Design the driving member of a small slip clutch that protects a servo when someone pushes the robot's arm. It must slip at 1.8 N m, many times over, without wearing loose on the servo.

Datum is the free face of a friction washer, 13 to 20.5 mm in diameter, lying on the floor of a steel cup with a 21 mm bore. Your piece presses on that face. From the other side come a shim (10.1 mm bore, 16 mm outside, 0.5 mm thick) and three disc springs with 10.2 mm bores, 3.3 mm high together. They push with 505 N and need centring.

The servo's output is a 5.9 mm, 25-tooth spline. Its tip is 5.9 mm from the datum and its collar, which must not be touched, 9.7 mm. The cup, held by its bearing, keeps your piece on the spline, so it needs no screw through the servo's axis. Two per robot, so 2,000 a year.

The hub is a flange on a sleeve, turned from free-cutting steel, then broached and blackened. Steel suits the fine spline, which carries 1.8 / 0.0029 = 620 N at its teeth.

The flange is 20.94 mm across, so it turns freely in the 21 mm cup. Inside its 0.4 mm chamfer the flat face is 20.14 mm across, which covers all but the outer 0.18 mm of the friction washer. The flange is 1.5 mm thick. The springs push near the sleeve and the washer pushes back at about 8.4 mm radius, which bends it to roughly 505 × 3.3 × 6 / (31.4 × 2.25) = 140 MPa. At 1 mm that would be over 300 MPa.

The 10 mm sleeve centres the shim and springs. It is 9.3 mm long with the flange and stops 0.4 mm short of the servo's collar.

Only the last 3.4 mm is splined, which is all that the servo's spline reaches. The rest is bored to 6.2 mm, wider than the teeth, so the broach cuts a short length and runs clear.

The part in OpenSCAD (millimetres):

```openscad
// Pod clutch hub. It sits on the servo's spline; disc springs press its flange onto the lining in the coupling.

$fn = 96;
eps = 0.01;

LINING_T = 1;
CUP_BORE = 21;
CUP_GUIDE_D = 10;
CUP_FLANGE_D = CUP_BORE - 0.06;
CUP_FLANGE_T = 1.5;
POD_INNER_Y = 60;
COUPLING_FLOOR = 1.2;
COUPLING_COLLAR = 0.8;
POD_END_PLAY = 0.2;
SPLINE_Y = 47.5;
EDGE = 0.4;

// mates with the standard 25-tooth servo spline
SPLINE_TIP_D = 5.4;
SPLINE_ROOT_D = 6.05;
SPLINE_TEETH = 25;
SPLINE_FLANK = 2.6;
SPLINE_L = 3.4;
SPLINE_BORE_D = SPLINE_TIP_D - 0.1;
CLEARANCE_BORE_D = 6.2;

POD_CUP_Y = POD_INNER_Y - POD_END_PLAY - COUPLING_COLLAR - COUPLING_FLOOR;
POD_CLUTCH_L = POD_CUP_Y - LINING_T - SPLINE_Y;

// A turned blank along z, outer corners chamfered.
module blank() {
    flange_r = CUP_FLANGE_D / 2;
    guide_r = CUP_GUIDE_D / 2;
    clearance_r = CLEARANCE_BORE_D / 2;
    spline_r = SPLINE_BORE_D / 2;
    step_z = POD_CLUTCH_L - SPLINE_L;

    rotate_extrude()
        polygon([
            // outside
            [flange_r - EDGE, 0],
            [flange_r, EDGE],
            [flange_r, CUP_FLANGE_T - EDGE],
            [flange_r - EDGE, CUP_FLANGE_T],
            [guide_r, CUP_FLANGE_T],
            [guide_r, POD_CLUTCH_L - EDGE],
            [guide_r - EDGE, POD_CLUTCH_L],
            // bore
            [spline_r + EDGE, POD_CLUTCH_L],
            [spline_r, POD_CLUTCH_L - EDGE],
            [spline_r, step_z],
            [clearance_r, step_z],
            [clearance_r, EDGE],
            [clearance_r + EDGE, 0]
        ]);
}

module spline() {
    polygon([
        for (tooth = [0 : SPLINE_TEETH - 1], k = [-1 : 1])
            let (
                a = 360 * tooth / SPLINE_TEETH + k * SPLINE_FLANK,
                r = (k == 0 ? SPLINE_TIP_D : SPLINE_ROOT_D) / 2
            )
            [r * cos(a), r * sin(a)]
    ]);
}

difference() {
    blank();
    translate([0, 0, -eps])
        linear_extrude(height = POD_CLUTCH_L + 2 * eps)
            spline();
}
```
